Small robots run on two tracks, each a closed chain of 71 of these links. Widths count from the track's middle, heights from the line of the hinge pins.

1. Pins: 1.5 mm stainless wire, 37.5 mm long, 10 mm apart, with a 3 mm knurl at the outer end. They mustn't wander out.
2. Wheels: 40 mm across, each with two 2 mm discs whose inner faces are at ±9 mm. They roll on the links and must keep the track from slipping sideways.
3. Sprocket: 13 teeth on two 2 mm discs, from ±12.5 to ±14.5 mm. Teeth are 4 mm wide at the root. Standoffs between the discs reach 13.4 mm from its axis.
4. Links fold inward by up to 48 degrees.
5. Pull is up to 24 N. One wheel may press with 36 N.
6. They must grip short carpet, run dry without grease, and be replaceable singly.

284,000 are needed a year.

At 284,000 a year a mould pays, and it forms hinge, guide and tread in one shot. PA6 is tough and runs dry on steel pins.

The mould parts through the pins' axes, and two side cores meeting in the middle form the holes. Five knuckles have 1.48 mm holes that grip the pin; the next link's four have 1.7 mm holes and turn on it. A grip of 0.02 mm slackens as PA6 creeps and takes up water, so the pin's knurl bites into the outermost knuckle and keeps it from wandering out. The free hole is set back 0.1 mm, so the pitch is 10 mm when the track is taut.

Rails level with the knuckles' undersides give the wheel discs a nearly even path. Two horns run between the discs with about 0.5 mm play on each side. They are 5 mm high and pass 1 mm from the sprocket's standoffs; 6 mm would leave no gap. A hollow keeps their roots from becoming thick lumps.

Two windows, 3.5 mm wide, take the teeth. A drafted grouser rises 3.4 mm above the pins for grip.

The free knuckles' walls total about 26 mm², so 24 N gives only 1 MPa.

CAD program (CadQuery, mm):

```python
"""Track link. The pins lie along x at y = 0 and y = PITCH, in the mould's parting z = 0."""

import math
import cadquery as cq

KNUCKLE_R = 1.6
GROUSER_H = 3.4  # above the track pins
PITCH = 10
TRACK_W = 38
PIN_D = 1.5
PIN_TIGHT, PIN_FREE = 1.48, 1.7
FREE_HOLE_Y = PITCH - (PIN_FREE - PIN_D) / 2  # a taut pin lies on its far wall, one pitch from the pin before
KNUCKLE_PLAY = 0.2
TIGHT_KNUCKLES = [(-2, 2), (6.3, 10.3), (15.4, TRACK_W / 2)]  # from and to x, on both sides
FREE_KNUCKLES = [(a[1] + KNUCKLE_PLAY, b[0] - KNUCKLE_PLAY) for a, b in zip(TIGHT_KNUCKLES, TIGHT_KNUCKLES[1:])]
WEB_FROM, WEB_TO = KNUCKLE_R + KNUCKLE_PLAY, PITCH - KNUCKLE_R - KNUCKLE_PLAY
WEB_T, WEB_UNDER = 1.2, 0.9
WEB_TOP = WEB_T - WEB_UNDER
WINDOW_X, WINDOW_TO = (11.9, TIGHT_KNUCKLES[-1][0]), 6.7  # where the sprocket's teeth enter
GROUSER_L, GROUSER_FROM, GROUSER_DRAFT = 33, 5.8, 2
RIB_T, RIB_H, RIB_SKEW, RIB_X = 0.8, 1.2, 6, (2, 5.4, 9, 11.2)
WING_RIB_X = 16
HORN_X, HORN_ROOT, HORN_TIP, HORN_H = 7.2, (2.8, 4.6), (1.8, 2.4), 5
HORN_HOLLOW, HORN_HOLLOW_DEPTH = (1.4, 2.2), 1.8


def polar(radius, angle):
    return radius * math.cos(math.radians(angle)), radius * math.sin(math.radians(angle))


link = cq.Workplane(origin=(0, WEB_FROM, -WEB_UNDER)).box(
    TRACK_W, WEB_TO - WEB_FROM, WEB_T, centered=(True, False, False)
)
for knuckles, y, toward in ((TIGHT_KNUCKLES, 0, WEB_FROM), (FREE_KNUCKLES, PITCH, WEB_TO)):
    for start, end in knuckles:
        link = link.union(
            cq.Workplane("YZ", origin=(start, 0, 0))
            .moveTo(y, 0)
            .circle(KNUCKLE_R)
            .extrude(end - start)
            .moveTo((y + toward) / 2, (RIB_H - WEB_UNDER) / 2)
            .rect(abs(toward - y), WEB_UNDER + RIB_H)
            .extrude(end - start)
        )
link = link.union(  # the wheel's rail, level with the knuckles
    cq.Workplane(origin=(HORN_X, WEB_FROM, -KNUCKLE_R)).box(
        WINDOW_X[0] - HORN_X, WEB_TO - WEB_FROM, KNUCKLE_R - WEB_UNDER, centered=False
    )
)
link = link.cut(  # tooth window
    cq.Workplane(origin=(WINDOW_X[0], 0, 0)).box(
        WINDOW_X[1] - WINDOW_X[0], WINDOW_TO, PITCH, centered=(False, False, True)
    )
)
for length, start in ((GROUSER_L, WINDOW_TO), (2 * WINDOW_X[0], GROUSER_FROM)):  # grouser, slimmer at the windows
    link = link.union(
        cq.Workplane(origin=(0, (start + WEB_TO) / 2, WEB_TOP))
        .rect(length, WEB_TO - start)
        .extrude(GROUSER_H - WEB_TOP, taper=GROUSER_DRAFT)
    )
for k, x in enumerate(RIB_X):  # ribs, which climb the grouser
    skew, toe, top = RIB_SKEW * (-1) ** k, WEB_FROM + RIB_T / 4 - GROUSER_FROM, GROUSER_H - RIB_T / 2
    plane = cq.Plane(origin=(x, GROUSER_FROM, 0), xDir=(*polar(1, 90 + skew), 0), normal=(*polar(1, skew), 0))
    link = link.union(
        cq.Workplane(plane)
        .polyline([(toe, 0), (RIB_T / 2, 0), (RIB_T / 2, top), (-RIB_T / 2, top), (-1.5 * RIB_T, RIB_H), (toe, RIB_H)])
        .close()
        .extrude(RIB_T / 2, both=True)
    )
link = link.union(
    cq.Workplane(origin=(WING_RIB_X, WEB_FROM, 0)).box(
        RIB_T, WINDOW_TO + RIB_T / 2 - WEB_FROM, RIB_H, centered=(True, False, False)
    )
)
link = link.union(  # guide horn
    cq.Workplane(origin=(HORN_X, PITCH / 2, -WEB_UNDER))
    .rect(*HORN_ROOT)
    .workplane(offset=-HORN_H)
    .rect(*HORN_TIP)
    .loft()
)
link = link.cut(
    cq.Workplane(origin=(HORN_X, GROUSER_FROM - HORN_HOLLOW[1] / 2, WEB_TOP))
    .rect(*HORN_HOLLOW)
    .extrude(-HORN_HOLLOW_DEPTH)
)
link = link.intersect(cq.Workplane().box(TRACK_W, 4 * PITCH, 4 * PITCH, centered=(False, True, True)))
link = link.mirror("YZ", union=True)
for y, d in ((0, PIN_TIGHT), (FREE_HOLE_Y, PIN_FREE)):
    link = link.cut(cq.Workplane("YZ", origin=(0, y, 0)).circle(d / 2).extrude(TRACK_W, both=True))

result = link
```
